Two upright supports, one on each side of a 50 mm wide, 75 mm deep aluminium beam, hold a 25 mm pin on which a boat's deck rolls by 10° each way. From the pin's axis, the beam's top is 163 mm below, and the supports pass through a 74 mm wide slot in the deck plate, whose underside is 36 mm below and which rocks with the deck; the flange of the deck's bearing runs 8.3 mm out from the beam's side face. Each support takes 3.5 kN down and 1.2 kN across the boat, a core tube between the two takes fore-and-aft loads, and 48 are needed a year for salt spray.

There is 8.3 mm beside the beam, so I use 8 mm plate. It is 5052-H32, laser cut and welded to the beam's side. Both pin holes of a pair are reamed to 25 mm in line after welding, which removes the weld's distortion.

The neck is 52 mm wide. At 10° the slot's edge comes to 37 × cos 10° − 36 × sin 10° = 30 mm from the centre, which leaves 4 mm beside the neck's 26 mm half width.

The neck stays straight for 70 mm below the pin. There the side load gives 1,200 × 70 / 3,605 = 23 MPa, and the weight adds about 8 MPa. Below that the plate widens to 130 mm at the beam's top, where the moment is greatest. It overlaps the beam's side by 60 mm, for long welds.

The model, in CadQuery:

```python
"""Gimbal post."""

import cadquery as cq

LUG = 8
DEEP = 75
TRESTLE_TOP = 1384
BEARING_H = 49.2
PIVOT_Z = TRESTLE_TOP + BEARING_H
BEAM_TOP = 1270
PIN_D = 25
POST_R = 26
POST_FOOT = 130


def make_gimbal_post():  # origin at the pin
    top, foot = BEAM_TOP - PIVOT_Z, BEAM_TOP - DEEP + 15 - PIVOT_Z
    return (
        cq.Workplane("XY")
        .moveTo(-POST_R, 0)
        .lineTo(-POST_R, -70)
        .lineTo(-POST_FOOT / 2, top)
        .lineTo(-POST_FOOT / 2, foot)
        .lineTo(POST_FOOT / 2, foot)
        .lineTo(POST_FOOT / 2, top)
        .lineTo(POST_R, -70)
        .lineTo(POST_R, 0)
        .threePointArc((0, POST_R), (-POST_R, 0))
        .close()
        .moveTo(0, 0)
        .circle(PIN_D / 2)
        .extrude(LUG)
    )


result = make_gimbal_post()
```
